Two axles carry the drive of a walking toy from its front gears to its rear gears. A child slides each one through the frame and pushes the gears on.

Positions along the axle, from the middle of the front gear:
- Gears at 0 and 64 mm, hubs 7.8 mm long. Their cross holes have 1.86 mm slots and grip one pair of arms at 4.62 mm.
- Frame beams at 8 and 56 mm, with round 4.9 mm holes in which the axle turns dry at 46 rpm.
- Two blocks at 32 and 48 mm, also with 4.9 mm holes, hang a 35 g motor on this axle and its twin.
- Links sweep past the outer faces of both gears, so nothing may stand out there.
- Torque: under 16 N mm walking; 171 N mm to the rear gear for a second if a rear leg is held.
- Either end may go in first.

Yearly need: 60,000.

The axle has to drive in cross holes and run in round ones, so it is a cross whose arm tips lie on a 4.7 mm circle. That leaves 0.2 mm in the frame's holes and makes the gears grip by 0.08 mm. Arms of 1.8 mm slide into the 1.86 mm slots.

Acetal runs dry on the frame and takes repeated pushing on and off. It is moulded with the parting through two of its arms.

The length is 71.8 mm, from the outer face of one gear to that of the other, so neither end can catch a link. Both ends have a 0.4 mm chamfer to find the holes.

With a rear leg held, 171 N mm acts on a torsion constant of about 14.8 mm⁴. At the arms' 1.8 mm thickness that is 171 × 1.8 / 14.8 = 21 MPa. The sharp inner corners of the cross see more, so this case should be tested.

The model, in build123d:

```python
"""Crank axle, along X. X = 0 is its middle, 32 mm behind the middle of the front gear."""

from functools import cache
from build123d import *

PITCH = 8
AXLE_D, AXLE_ARM, AXLE_LEAD = 4.7, 1.8, 0.4
CROSS_D = 4.8
CROSS_ARM = 1.86
CROSS_GRIP = 4.62
SIDES = (-1, 1)
LONG_AXLE = 9 * PITCH - 0.2


@cache
def cross(d=CROSS_D, arm=CROSS_ARM, grip=CROSS_GRIP):
    """A cross of arms that span d along X and grip along Y."""
    with BuildSketch() as sketch:
        for span, turn in ((d, 0), (grip, 90)):
            with BuildSketch():
                Circle(span / 2)
                Rectangle(2 * span, arm, rotation=turn, mode=Mode.INTERSECT)
    return sketch.sketch


def axle(start, end, leads=SIDES):
    """A cross axle along X with a lead-in at the given ends."""
    with BuildPart() as part:
        with BuildSketch(Plane.YZ.offset(start)):
            Circle(AXLE_D / 2)
        extrude(amount=end - start)
        chamfer([part.edges().filter_by(GeomType.CIRCLE).sort_by(Axis.X)[0 if side < 0 else -1] for side in leads], AXLE_LEAD)
        extrude(Plane.YZ.offset(start) * cross(2 * AXLE_D, AXLE_ARM, 2 * AXLE_D), end - start, mode=Mode.INTERSECT)
    return part.part


with BuildPart() as part:
    add(axle(-LONG_AXLE / 2, LONG_AXLE / 2))

result = part.part
```
